This piece ties a ball nut to the foot of a moving beam. Datum: the screw's axis, with z = 0 on the back of the nut's flange.

The nut's body is 47 mm across and runs from z = 0 to 52. Its flange is 74 wide and 49 high, with M6 screws at ±26 across and ±15 up. The beam's flat underside lies 45 mm above the axis and has M8 clearance holes at ±24 across, z = 11 and 39. At the end of travel the nut's own end face must reach a rubber stop first.

The drive pushes with up to 1,620 N either way along the axis. There is 50 mm of room to each side of the axis and 55 mm below, except that a lip under the beam's left foot, 3 mm deep, begins 42 mm from the axis on the side of the rail. The nut must be free to find its own line before things are tightened. We need 300 a year.

A block of 6061 aluminium, 76 x 75 x 50 mm, milled so that the flange face, the bore and the top face come from one set-up. The flange face, square to the top that bolts to the beam, keeps the nut square to its screw; the bore has too much play to do so.

The push acts 45 mm below the joint: 1,620 x 45 = 73 N m. Over screw rows 28 mm apart that is 2,600 N a row, or 1,300 N for each M8, which is light work for them.

The bore is 47.2 mm. Its 0.2 mm of play lets the flange, not the bore, set the nut's place. At 50 mm long, the block leaves 2 mm of the nut's body standing out, so the nut meets the stop and the bracket never does. The M8 threads are 16 mm deep and end clear of the bore.

The model, in CadQuery:

```python
"""Y nut bracket. The beam lies toward +y; z, which the code calls UP, runs along the screw."""

import math
import cadquery as cq

DRILL_POINT = 140
LEAD_IN = 0.5
THREAD = {2: (0.4, 1.6, 2.4, 4.4), 3: (0.5, 2.5, 3.4, 6), 4: (0.7, 3.3, 4.5, 8), 5: (0.8, 4.2, 5.5, 10), 6: (1, 5, 6.6, 11),
          8: (1.25, 6.8, 9, 15), 10: (1.5, 8.5, 11, 18), 24: (3, 21, 26, 40)}  # pitch, tap drill, clearance, counterbore
BALL_SCREW_Y = (25, 47, 64, (74, 49), 12, [(x, y) for x in (-26, 26) for y in (-15, 15)], 6, 25)
Y_BRACKET = (76, 30, 45, 50, 8, (24, 14))


def drilling(d, depth, thread, thread_depth):
    tip = depth + d / 2 / math.tan(math.radians(DRILL_POINT / 2))
    return (
        cq.Workplane("XZ")
        .polyline([(0, 0), (thread / 2, 0), (thread / 2, thread_depth), (d / 2, thread_depth), (d / 2, depth), (0, tip)])
        .close()
        .revolve(360, (0, 0, 0), (0, 1, 0))
        .val()
    )


def tapped(places, m, depth):
    """Blind threads, drilled two pitches deeper."""
    pitch, drill = THREAD[m][:2]
    tool = drilling(drill, depth + 2 * pitch, m, depth)
    return places.eachpoint(lambda loc: tool.moved(loc), True)


size = Y_BRACKET
screw = BALL_SCREW_Y

wide, below, above, length, m, (bolt_x, bolt_z) = size

# the bore clears the nut's body and does not locate it
bracket = (
    cq.Workplane("XY")
    .moveTo(0, (above - below) / 2)
    .rect(wide, below + above)
    .moveTo(0, 0)
    .circle((screw[1] + 0.2) / 2)
    .extrude(length)
    .faces("<Z")
    .edges("%CIRCLE")
    .chamfer(LEAD_IN)
)

nut_face = cq.Workplane("XY").pushPoints(screw[5])
bracket = bracket.cut(tapped(nut_face, screw[6], 14))

beam_face = cq.Workplane("XZ", origin=(0, above, length / 2)).rarray(2 * bolt_x, 2 * bolt_z, 2, 2)
bracket = bracket.cut(tapped(beam_face, m, 16))

result = bracket
```
